- Half of a cable drum's shaft, on the side where the supply cable leaves the drum.
- Datum: the drum's middle; distances run outward along the axis.
- Drum hub: bore 40 mm, from 85 to 135, with a 12 x 8 x 40 key centred at 110.
- Ball bearing insert: bore 40, from 172 to 221.
- Slip ring rotor: bore 35, from 223 outward. It needs at least 70 mm of seat.
- A cable up to 11.6 mm thick runs from inside the drum through the shaft to the slip rings, and turns with it. An M20 x 1.5 gland must grip it at the drum's end.
- Load: about 250 N across the shaft, 24 rpm.
- All seats slide on by hand.
- One a drum, 100 a year.

The cable decides this shaft, not the load: 250 N is nothing for a 40 mm diameter. So the question is how much can be bored out.

It is turned from C45 bar, 215 mm long, and drilled through at 18.5 mm, which lets an 11.6 mm cable pass with room to spare. The outer mouth is countersunk so that its edge doesn't cut the sheath. The inner end is tapped M20 x 1.5, 12 mm deep, for the gland.

The keyway lies partly over that thread. It is 5 mm deep, and 5 mm of steel remain between its floor and the thread.

Outside, 39.95 mm runs through hub and bearing to a shoulder at 221, level with the insert's end. From there 34.95 mm carries the slip ring rotor for 77 mm. Both diameters are ground and slide into their bores. Chamfers lead the parts on.

The model, in build123d:

```python
"""Hollow stub."""

from types import SimpleNamespace
from build123d import *

DRUM_KEY = SimpleNamespace(w=12, h=8, l=40, shaft=5, hub=3.3)  # DIN 6885
GEARBOX_KEY = SimpleNamespace(w=10, h=8, l=50, shaft=5, hub=3.3)  # DIN 6885
DRUM_HUB_L = 50
DRUM_HUB_AT = 85
REEL_BORE, REEL_SEAT, SLIP_FIT = 40, 35, 0.05
HOLLOW_STUB = (221, 300)
REEL_DUCT, DUCT_THREAD, GEARBOX_KEY_X = 18.5, 12, 300
Y = Vector(0, 1, 0)
Z = Vector(0, 0, 1)
UP = (Align.CENTER, Align.CENTER, Align.MIN)


def outline(points, plane=Plane.XY, rounds=()):
    """A closed outline; rounds lists (corner, radius)."""
    with BuildSketch(plane) as sketch:
        with BuildLine():
            Polyline(*points, close=True)
        make_face()
        for corner, radius in rounds:
            fillet(sketch.vertices().sort_by_distance((*points[corner], 0))[0], radius)
    return sketch.sketch


def section(points, rounds=()):
    """Half the section of a round piece, as (radius, height)."""
    return outline(points, Plane.XZ, rounds)


def key_seat(key, diameter, z):
    """The plane of a keyway's floor in a shaft along z; the keyway faces +y."""
    return Plane((0, diameter / 2 - key.shaft, z), Z, Y)


def keyed_shaft(points, keys):
    """Turned to an outline along z, with a closed keyway for each (key, diameter, place)."""
    with BuildPart() as shaft:
        revolve(section([(0, points[0][1]), *points, (0, points[-1][1])]), Axis.Z)
        for key, d, z in keys:
            with BuildSketch(key_seat(key, d, z)):
                SlotOverall(key.l, key.w)
            extrude(amount=key.h, mode=Mode.SUBTRACT)
    return shaft.part


def reel_stub_points(shoulder, end):
    r, seat = (REEL_BORE - SLIP_FIT) / 2, (REEL_SEAT - SLIP_FIT) / 2
    return [(r - 1, DRUM_HUB_AT), (r, DRUM_HUB_AT + 1), (r, shoulder - 1), (r - 1, shoulder), (seat, shoulder), (seat, end - 1), (seat - 1, end)]


REEL_KEYS = [(DRUM_KEY, REEL_BORE, DRUM_HUB_AT + DRUM_HUB_L / 2), (GEARBOX_KEY, REEL_SEAT, GEARBOX_KEY_X)]

with BuildPart() as stub:
    add(keyed_shaft(reel_stub_points(*HOLLOW_STUB), REEL_KEYS[:1]))
    with Locations(Plane.XY.offset(HOLLOW_STUB[1])):
        CounterSinkHole(REEL_DUCT / 2, REEL_DUCT / 2 + 2, counter_sink_angle=90)  # the tail's way to the slip rings
    with Locations((0, 0, DRUM_HUB_AT)):
        Cylinder(20 / 2, DUCT_THREAD, align=UP, mode=Mode.SUBTRACT)  # M20 x 1.5, for the gland that grips the drum's fixed tail

result = stub.part
```
